A small motor, 7 mm across and 20 mm long, stands upright beside the rotor shaft of a toy quadcopter and pokes out of the body, where it needs a cover that also keeps it from working upward. Taking the rotor axis at the body's seam as datum, the motor's axis is 9.75 mm inboard and its upper end at z = 18.4, with its lowest 6 mm seated in a sleeve 8.5 mm across; the shaft's bearing tube is 5.6 mm across and ends at z = 14, a 5.3 mm propeller hub turns above it from z = 15, and the blades pass no lower than z = 24.5. The cover stands on a deck at z = -1.6, with the upper shell's bosses coming down to z = 0 over 1.7 mm screws at 7.9 mm inboard and 8.6 mm to either side; the motor gives off about 1.5 W, and its two leads come down from its top and leave inboard.

Heat and the leads set the inside, the hub and blades the outside. The plan is a drop: a 6.8 mm radius round the motor leaves about 2 mm of air for cooling and the leads, or 1.5 mm beside the sleeve, and it narrows to 4.5 mm round the shaft. The motor's part rises to z = 21.4, the shaft's only to 16.5, where a 6.3 mm hole lets the hub turn freely.

It is moulded in ABS with 0.95 mm walls and 1° of taper. In flight the propeller blows air down into three slots in the top, and three 2 mm holes in each side let it out warm; with the rotor at rest, warm air rises out of the slots. The side holes cost a slide on each side of the mould, which I accept to get 1.5 W out of so small a space.

A 2 mm peg under the roof ends 0.3 mm above the motor, so it can't climb out of its seat. Ears 1.6 mm thick fill the gap between deck and shell, and the screws pass through them. A notch 4.4 mm wide lets the leads out.

CAD program (CadQuery, mm):

```python
"""Motor tower."""

import math
import cadquery as cq

DRAFT = 1
CLEARANCE = 1.9
BOSS = 3.6
POD_SCREW_X = -7.9
POD_SCREW_Y = 8.6
MODULE = 0.3
PINION_TEETH = 9
WHEEL_TEETH = 56
CENTRES = MODULE * (PINION_TEETH + WHEEL_TEETH) / 2
MOTOR_LENGTH = 20
DECK_Z, DECK = -2.6, 1
DECK_TOP = DECK_Z + DECK
TUBE_TOP = 14
TOWER_R, TOWER_TOP, FAIRING_R, FAIRING_TOP, TOWER_WALL = 6.8, 21.4, 4.5, 16.5, 0.95
TOWER_HOLES, TOWER_HOLE_D = ((-CENTRES, 18), (-CENTRES, 10.8), (0, 10.8)), 2
HUB_D = 5.3


def polar(radius, angle):
    return radius * math.cos(math.radians(angle)), radius * math.sin(math.radians(angle))


def slab(length, width, base, tip, draft=DRAFT, at=(0, 0)):
    """A drafted rib or block along z, which has this length and width at its tip."""
    grow = 2 * abs(tip - base) * math.tan(math.radians(draft))
    return (
        cq.Workplane("XY", origin=(*at, base))
        .rect(length + grow, width + grow)
        .workplane(offset=tip - base)
        .rect(length, width)
        .loft(ruled=True)
    )


def tower_plan(grow=0):
    """The drop-shaped outline round the motor and the rotor shaft."""
    big, small = TOWER_R + grow, FAIRING_R + grow
    angle = math.degrees(math.acos((big - small) / CENTRES))
    (x1, y1), (x2, y2) = polar(big, angle), polar(small, angle)
    x1 -= CENTRES
    return (
        cq.Workplane("XY", origin=(0, 0, DECK_TOP))
        .moveTo(x1, y1)
        .threePointArc((-CENTRES - big, 0), (x1, -y1))
        .lineTo(x2, -y2)
        .threePointArc((small, 0), (x2, y2))
        .close()
    )


def tower_body(inset):
    """The tower's outside, or the room at that depth inside it."""
    turret = (
        cq.Workplane("XY", origin=(-CENTRES, 0, DECK_TOP))
        .circle(TOWER_R - inset)
        .extrude(TOWER_TOP - inset - DECK_TOP, taper=DRAFT)
        .faces(">Z").edges().fillet(1.6 - inset)
    )
    body = (
        tower_plan(-inset - 0.05)
        .extrude(FAIRING_TOP - inset - DECK_TOP, taper=DRAFT)
        .faces(">Z").edges().fillet(1.2 - inset)
    )
    return body.union(turret)


def tower_pins(length=8):
    """The cooling holes in one side of the tower."""
    return (
        cq.Workplane(cq.Plane(origin=(0, 2.6, 0), xDir=(-1, 0, 0), normal=(0, 1, 0)))
        .pushPoints([(-x, z) for x, z in TOWER_HOLES])
        .circle(TOWER_HOLE_D / 2)
        .extrude(length)
    )


def lead_notch():
    return slab(4, 4.4, DECK_TOP - 1, 3, at=(-CENTRES - TOWER_R + 0.6, 0))


outside, room = tower_body(0), tower_body(TOWER_WALL)

# ears on the pod screws
ears = (
    cq.Workplane("XY", origin=(POD_SCREW_X, 0, DECK_TOP))
    .slot2D(2 * POD_SCREW_Y + BOSS, BOSS, 90)
    .pushPoints([(0, -POD_SCREW_Y), (0, POD_SCREW_Y)])
    .circle(CLEARANCE / 2)
    .extrude(-DECK_TOP)
)

hub_room = (
    cq.Workplane("XY", origin=(0, 0, TUBE_TOP + 1.2))
    .circle((HUB_D + 1) / 2)
    .extrude(FAIRING_TOP - TUBE_TOP - 1.2)
)

top_slots = (
    cq.Workplane("XY", origin=(-CENTRES, 0, TOWER_TOP - 1.5))
    .polarArray(3.4, 60, 360, 3)
    .slot2D(3.4, 1.3, 90)
    .extrude(1.5)
)

# keeps the motor down
stop_tip = DECK_TOP + MOTOR_LENGTH + 0.3
motor_stop = (
    cq.Workplane("XY", origin=(-CENTRES + 1.5, 0, stop_tip))
    .circle(1)
    .extrude(TOWER_TOP - TOWER_WALL - stop_tip, taper=-DRAFT)
)

pins = tower_pins()

result = (
    outside.union(ears)
    .cut(room)
    .cut(lead_notch())
    .cut(hub_room)
    .cut(top_slots)
    .union(motor_stop)
    .cut(pins)
    .cut(pins.mirror("XZ"))
)
```
